An egg-shaped robot body, 88.6 mm across at its widest, 46 mm above the desk, needs a back skin from the seam at y 0 toward +y; children handle it, but a frame inside carries the head. Besides the front shell it meets a foot plate of 31.5 mm radius at height 19.4, a neck cap of 22.1 mm radius, whose 24.8 mm flange starts at height 102.7 and has a 2.2 mm notch at the back, and two flippers with roots of 8.5 mm radius that turn at height 91. Frame lugs for 2.2 mm screws end at y 0, at x ±34, height 38, and x ±33, height 66; the skin also steadies a 19 x 70 mm lithium cell, its axis at y 21.7 and its foot at height 27.5, which foam presses backward and only a tool may uncover, in 20,000 robots a year.

Since the frame takes the loads, a 2 mm skin of injection-moulded ABS is enough. The seam runs through the foot, neck and shoulder openings, so each is a half hole that draws straight out with the core. The shoulder openings are 0.7 mm larger in radius than the flippers' roots.

A lip 1.5 mm long overlaps the front shell between heights 23.4 and 80.5 and keeps crumbs out. At the top a shelf lies under the cap's flange, with a 2 mm key for its notch.

Four screws enter from behind through wells 5.2 mm wide. Their heads bear on 1.6 mm of plastic against the frame's lugs, and they are what keeps a child from the cell.

Two ribs, at heights 41.5 and 83.5, cradle the cell in a hollow of 9.8 mm radius. Their mouths flare, so the shell finds the cell as it is pushed on. Two more ribs stop it 1 mm above its top.

CAD program (CadQuery, mm):

```python
"""Rear body."""

import math
import cadquery as cq

WALL = 2
THIN = 1.6
RIB_DRAFT = 0.6
PLAY = 0.1
LIP_H, LIP_IN = 1.5, 1.05  # half-lap at the seams, measured in from the skin
CLEAR = 2.5
WELL = 5.2
FOOT_PLATE_R = 31.5
CAP_R = 22.1
CAP_FLANGE_R = 24.8
CAP_FLANGE_Z = 102.7
BODY_ROWS = [(17.5, 31), (22, 35.4), (28, 40), (35, 43), (46, 44.3), (62, 43.7), (80, 40.9), (92, 37.4), (99, 34.5), (104, 30.4), (106.6, 26.6), (108.2, 23.4)]
BODY_FOOT_Z, BODY_TOP_Z = 19.4, 106.7
BODY_SCREWS = [(x * side, z) for x, z in ((34, 38), (33, 66)) for side in (-1, 1)]
CELL_D, CELL_L, CELL_Y, CELL_Z = 19, 70, 21.7, 27.5  # protected 18650 pack at its largest
CELL_PLAY = 0.3
CELL_END_PLAY = 1
SHOULDER_Z = 91
ARM_ROOT_R = 8.5
X, Y = cq.Vector(1, 0, 0), cq.Vector(0, 1, 0)
FAR = 150


def tan(degrees):
    return math.tan(math.radians(degrees))


def polar(r, degrees, z=0):
    return cq.Vector(r * math.cos(math.radians(degrees)), r * math.sin(math.radians(degrees)), z)


def block(x, y, z):
    """A box between pairs of coordinates, low ones first."""
    return cq.Workplane("XY").box(x[1] - x[0], y[1] - y[0], z[1] - z[0], centered=False).translate((x[0], y[0], z[0]))


def rib(x, y, z):
    """A box between pairs of coordinates that narrows from its root at y[0] toward -Y."""
    root = cq.Workplane("XZ", origin=((x[0] + x[1]) / 2, y[0], (z[0] + z[1]) / 2))
    return root.rect(x[1] - x[0], z[1] - z[0]).extrude(y[0] - y[1], taper=RIB_DRAFT)


def loop(points):
    return cq.Wire.assembleEdges([cq.Edge.makeSpline(points, periodic=True, parameters=list(range(len(points) + 1)))])


def body_form(wall=0):
    """The egg-shaped body, `wall` inside its skin."""
    skin = cq.Edge.makeSpline([cq.Vector(r, 0, z) for z, r in BODY_ROWS])
    points = [skin.positionAt(k / 30) + skin.tangentAt(k / 30).cross(Y) * wall for k in range(31)]
    form = cq.Solid.makeLoft([loop([polar(p.x, a, p.z) for a in range(90, 450, 10)]) for p in points])
    # its top falls from the seam by the draft
    ridge, eaves = BODY_TOP_Z - wall, BODY_TOP_Z - wall - FAR / 2 * tan(RIB_DRAFT)
    roof = (
        cq.Workplane("YZ")
        .polyline([(-FAR / 2, eaves), (0, ridge), (FAR / 2, eaves), (FAR / 2, FAR), (-FAR / 2, FAR)])
        .close()
        .extrude(FAR / 2, both=True)
    )
    return cq.Workplane(obj=form).cut(roof)


def body_openings():
    """Foot, neck and both shoulders."""
    return [
        cq.Workplane("XY").circle(FOOT_PLATE_R + 0.3).extrude(BODY_FOOT_Z + 6),
        cq.Workplane("XY", origin=(0, 0, CAP_FLANGE_Z + 1)).circle(CAP_R + PLAY).extrude(30),
        cq.Workplane(obj=cq.Solid.makeCylinder(ARM_ROOT_R + 0.7, FAR, cq.Vector(-FAR / 2, 0, SHOULDER_Z), X)),
    ]


def body_shell():
    shell = body_form().cut(body_form(WALL))
    shelf = (  # under the neck cap's flange
        rib((-FAR / 3, FAR / 3), (CAP_FLANGE_R * 1.5, -2), (CAP_FLANGE_Z - 2, CAP_FLANGE_Z + 0.1))
        .cut(cq.Workplane("XY").circle(CAP_R + 1).extrude(FAR))
        .union(block((-1, 1), (CAP_R + 1, FAR / 4), (CAP_FLANGE_Z - 0.5, CAP_FLANGE_Z + 3)))  # its key
        .intersect(body_form(1.3))
    )
    shell = shell.union(shelf)
    for opening in body_openings():
        shell = shell.cut(opening)
    shell = shell.cut(
        cq.Workplane("YZ")
        .polyline([(0, 0), (60, 0), (60, BODY_FOOT_Z + 1.5), (0, BODY_FOOT_Z - 1.7)])
        .close()
        .revolve(360, (0, 0), (0, 1))
    )
    low, high = BODY_FOOT_Z + 4, SHOULDER_Z - ARM_ROOT_R - 2  # the half-lap runs between them
    lip = body_form(LIP_IN).intersect(block((-FAR, FAR), (-LIP_H, 1), (low, high)))
    front = block((-2 * FAR, 2 * FAR), (-FAR, 0), (-2 * FAR, 2 * FAR))
    return shell.cut(front.cut(lip))


def body_wells(grow=0):
    r = WELL / 2 + 0.8 * grow
    well = cq.Solid.makeCone(r, r + 40 * tan(RIB_DRAFT), 40, cq.Vector(0, 0, 0), cq.Vector(0, 0, -1))
    return (
        cq.Workplane("XZ", origin=(0, THIN - grow, 0))
        .pushPoints(BODY_SCREWS)
        .eachpoint(lambda loc: well.moved(loc), True)
    )


top, r, middle = CELL_Z + CELL_L + CELL_END_PLAY, CELL_D / 2 + CELL_PLAY, CELL_Y - CELL_PLAY + 0.05

# the cell's cradle and its stop, both with a lead-in, and wells for the screws
cradle_low, cradle_high = [
    rib((-r - 3.2, r + 3.2), (CELL_Y + 23, middle - 3), (z - THIN / 2, z + THIN / 2)) for z in (CELL_Z + 14, top - 15)
]
cell = (
    cq.Workplane("XY", origin=(0, middle, CELL_Z))
    .moveTo(-r - 2, -4)
    .lineTo(-r, 0)
    .threePointArc((0, r), (r, 0))
    .lineTo(r + 2, -4)
    .close()
    .extrude(CELL_L)
)
inside = cradle_low.union(cradle_high).cut(cell)

stop = (
    cq.Workplane("YZ")
    .polyline([(CELL_Y + 2, CAP_FLANGE_Z - 1), (CELL_Y + 2, top + 1.6), (CELL_Y + 4.5, top), (CELL_Y + 20, top - 0.2), (CELL_Y + 20, CAP_FLANGE_Z - 1)])
    .close()
    .extrude(6, both=True)
)
for x in (-4, 4):
    inside = inside.union(stop.intersect(rib((x - 0.75, x + 0.75), (CELL_Y + 20, CELL_Y), (top - 1, CAP_FLANGE_Z))))

inside = inside.union(body_wells(THIN)).intersect(body_form(0.6))

screw_holes = cq.Workplane("XZ", origin=(0, -1, 0)).pushPoints(BODY_SCREWS).circle(CLEAR / 2).extrude(-4)

result = body_shell().union(inside).cut(body_wells()).cut(screw_holes)
```
